- Job: side wall of the hip block in a walking robot's leg. It carries the upper pivots of two parallel links.
- Datum: the hip's roll axis; x forward, z up.
- Front pivot at x 9, z -19.5, on a press-in M3 nut with a 4.2 mm body.
- Rear pivot at x -22, z -36.5, on a spacer whose 4.53 mm spigot, 1.4 mm long with a 0.3 mm chamfer, is pressed in from the inner face.
- The block's end plates have their inner faces at x 16.5 and -37.4. Corner bars inside offer M2 threads at x 14.5 and -35.4, z -16.5 and -26.
- A 13 mm wide link swings round the front pivot, at least 1.4 mm off the outer face, from 10° back to 75° forward of straight down.
- The pelvis passes above z -13.
- Load: up to 68 N on a pivot in a fall; the drive's stall, 2.45 N m between the rear link and the knee, adds up to 106 N.
- Dry indoor use; 80 a year.

Both pivots must keep their distance exactly, so they sit in one flat plate: 1.5 mm aluminium, laser-cut, with the rear seat reamed to 4.5 mm for the spigot's press fit.

The main strip runs between the two end plates, from z -14 to -28. It ends below the pelvis and covers the M2 threads. Only the rear pivot lies lower, so the plate drops to it in a round lobe of 7.5 mm radius and doesn't run deep over its whole length. The lobe leaves 5.25 mm of metal round the seat. When the drive stalls, the two links hold the knee against its 2.45 N m by a push and a pull. Their lines lie only 24.4 mm apart at 75° forward, which makes 100 N along the rear link. Across this 74 mm long link come 33 N, so its pivot takes 106 N. Between the lead-ins the spigot bears over 0.8 mm, so 68 and 106 N together press with 174 / (4.5 x 0.8) = 48 MPa. Aluminium 6061-T6 yields only at about 275 MPa.

Four countersunk screws hold the plate to the bars. The front two lie under the swinging link, where a raised head would use up the 1.4 mm gap.

CAD program (build123d, mm):

```python
"""Hip side, drawn flat: the origin is on the roll axis, x is forward, y is the brief's z, and the outer, countersunk face is on top."""

from collections import namedtuple
from math import acos, atan2, cos, pi, sin
from build123d import *

T = 1.5                             # every plate but the sole
SOLE_T = 2
BAR = 4                             # square corner bar
INSET = BAR / 2                     # from a wall to the screws in its corner bar
M2_HOLE = 2.2
SUNK_HEAD = 3                       # JCIS 10-70 type 1 countersunk head, M2
STANDOFF_D = 4.2
LEAD_IN = 0.3
FLANGE_T = 0.6
OUTER_WIDTH = 3
INNER_WIDTH = 4
RING_PROUD = FLANGE_T + (INNER_WIDTH - OUTER_WIDTH) / 2         # inner ring above the plate, on the flange side
GAP = INNER_WIDTH - RING_PROUD - T                              # and on the other side: the gap between two plates that turn
SERVO_H = 36
HORN_TOP = 7
CAP_T = 8
STACK = SERVO_H + CAP_T                                         # between the two plates that hold a servo
STAGGER_X, STAGGER_Z = 31, 17       # a rear pivot lies this far behind its front pivot, and this much nearer the knee's middle
ROLL_DROP = 19.5                    # from a roll axis to the front pivot of its block
BLOCK_FRONT = 7.5                   # from a front pivot to the front plate of a hip or ankle block
PIVOT_LOBE = 7.5
HIP_PIVOT_X = 9
HIP_FRONT = HIP_PIVOT_X + BLOCK_FRONT
HIP_TOP = -14
HIP_BOTTOM = -28
HIP_SIDE_ROW = (-16.5, -26)
SPACER_SEAT = 4.5
PELVIS_FRONT = HIP_FRONT - HORN_TOP
PELVIS_BACK = PELVIS_FRONT - STACK
HIP_BACK = PELVIS_BACK - T - GAP
HIP_BARS = (HIP_BACK + INSET, HIP_FRONT - INSET)
HIP_SIDE_SCREWS = [(x, z) for x in HIP_BARS for z in HIP_SIDE_ROW]
Lobe = namedtuple("Lobe", "x y r")


def outline(*corners):
    """A face, counter-clockwise through corners (x, y), rounded corners (x, y, radius) and round Lobes."""
    rings = [(Vector(c[0], c[1]), c.r if isinstance(c, Lobe) else 0) for c in corners]
    normals = []
    for (p, r), (q, s) in zip(rings, rings[1:] + rings[:1]):
        normals.append(atan2((q - p).Y, (q - p).X) - acos((r - s) / (q - p).length))
    out = lambda angle: Vector(cos(angle), sin(angle))
    bends = []
    for k, (corner, (centre, _)) in enumerate(zip(corners, rings)):
        before, radius = normals[k - 1], corner[2] if len(corner) > 2 else 0
        sweep = (normals[k] - before) % (2 * pi)
        if not isinstance(corner, Lobe):
            if sweep > pi:
                sweep, radius = sweep - 2 * pi, -radius
            centre -= out(before + sweep / 2) * (radius / cos(sweep / 2))
        bends.append([centre + out(before + sweep * f) * radius for f in ((0, 0.5, 1) if radius else (0,))])
    edges = []
    for bend, following in zip(bends, bends[1:] + bends[:1]):
        if len(bend) > 1:
            edges.append(Edge.make_three_point_arc(*bend))
        edges.append(Edge.make_line(bend[-1], following[0]))
    return Face(Wire(edges))


def holes(points, diameter):
    with Locations(*points):
        Hole(diameter / 2, depth=2 * SOLE_T)


def sunk_holes(points, thickness=T, below=False):
    """For M2 countersunk screws."""
    with Locations(*[Pos(x, y, 0) * Rot(180, 0, 0) if below else Pos(x, y, thickness) for x, y in points]):
        CounterSinkHole(M2_HOLE / 2, SUNK_HEAD / 2, depth=2 * thickness, counter_sink_angle=90)


def spacer_seat(point):
    """Reamed for a spacer's spigot, which comes from below."""
    with Locations(Pos(*point) * Rot(180, 0, 0)):
        CounterSinkHole(SPACER_SEAT / 2, SPACER_SEAT / 2 + LEAD_IN, depth=2 * T, counter_sink_angle=90)


rear = (HIP_PIVOT_X - STAGGER_X, -ROLL_DROP - STAGGER_Z)
with BuildPart() as plate:
    extrude(outline((HIP_BACK, HIP_TOP), (HIP_BACK, HIP_BOTTOM - 1, 3), Lobe(*rear, PIVOT_LOBE), (-5, HIP_BOTTOM, 15),
                    (HIP_FRONT, HIP_BOTTOM), (HIP_FRONT, HIP_TOP)), T)
    holes([(HIP_PIVOT_X, -ROLL_DROP)], STANDOFF_D)
    spacer_seat(rear)
    sunk_holes(HIP_SIDE_SCREWS)

result = plate.part
```
